- The face of a robot's wrist, to which the customer's suction tools are screwed.
- Tools fit on four M6 screws at 56 × 42 mm and two 5 mm pins, 42 mm apart on the upright centre line. They need a flat face with nothing standing out.
- Behind it are two steel ears, each 18 mm wide and 26 mm high, with their middles 19 mm to each side of the centre. Each has two M5 threads 15 mm apart, one above the other.
- Load: 10 kg of tool and moulding, giving 19 N m about the horizontal axis in a fast lift.
- Tools are changed often. 300 a year.

Two screw patterns have to share one small plate: the tool's at 56 × 42 mm and the ears' at 38 × 15 mm. They do not overlap, so a flat plate of 70 × 58 mm is enough, with 7 to 8 mm from the middles of the tool's threads to the edges.

It is 8 mm thick. That takes 6 mm long inserts for the tool's M6 screws, one diameter of grip, with none of them standing out, and lets the ears' M5 heads sink 5.5 mm, half a millimetre below the face. Under each head 2.5 mm is left. The 19 N m puts about 430 N on each upper screw, which shears that ring with 430 / (π × 8.5 × 2.5) = 6.4 MPa.

A round hole and a slot take the tool's pins, so a tool comes back to the same place after a change. The upper hole is 5.02 mm wide, which leaves a 5 m6 pin 0.008 to 0.016 mm of play. If both were round, the spacing of pins and holes could differ by no more than that, and a tool made elsewhere could jam or not go on. So the lower one is an upright slot, 5.02 mm wide and 5.5 mm high: it lets the spacing differ by 0.24 mm either way, and still keeps the tool from turning.

Milled from 6061, it stays light at the end of the arm. But frequent changes would wear M6 threads cut straight into the aluminium until they strip. So all four of the tool's threads are steel wire inserts, M6 and 6 mm long, set just below the face and with their tangs broken off.

The part in OpenSCAD (millimetres):

```openscad
// Tool plate. The origin is the wrist's pivot, level with the plate's centre and 28 mm behind its back; the tool's face looks to -y, and z is up.

$fn = 96;
eps = 0.01;

CLEAR = 5.5;  // ISO 273, medium
SINK = 9.5;  // counterbores for socket heads
SLIP = 0.02;

PINION_W = 19;
HEAD_W = 58;
SHIM = [15.1, 19, 1];
EAR_X = [PINION_W / 2 + 0.5, HEAD_W / 2 - SHIM[2]];
TOOL_PLATE = [70, 58, 8];
TOOL_BACK = 28;
TOOL_HOLES = [56, 42];  // M6 threads for the suction tool, drawn as they are with their steel wire inserts in
EAR_SCREWS = [EAR_X[0] + EAR_X[1], 15];
EAR_SEAT = 2.5;  // from the plate's back to where the screws' heads bear


module oblong(size, r) {
    offset(r) square([size[0] - 2 * r, size[1] - 2 * r], center = true);
}

// One child at each corner of a rectangle of these distances.
module grid(apart) {
    for (x = [-1, 1] * apart[0] / 2, y = [-1, 1] * apart[1] / 2)
        translate([x, y]) children();
}

module outline() {
    difference() {
        oblong([TOOL_PLATE[0], TOOL_PLATE[1]], 4);
        grid(EAR_SCREWS) circle(d = CLEAR);
        grid(TOOL_HOLES) circle(d = 6);
        translate([0, TOOL_HOLES[1] / 2]) circle(d = 5 + SLIP);  // for the upper of the pins that locate the tool
        translate([0, -TOOL_HOLES[1] / 2]) oblong([5 + SLIP, 5.5], 2.5);  // for the lower one, whose distance may differ
    }
}

module plate() {
    difference() {
        linear_extrude(TOOL_PLATE[2]) outline();
        grid(EAR_SCREWS)
            translate([0, 0, EAR_SEAT])
                cylinder(d = SINK, h = TOOL_PLATE[2] - EAR_SEAT + eps);
    }
}

translate([0, -TOOL_BACK, 0]) rotate([90, 0, 0]) plate();
```
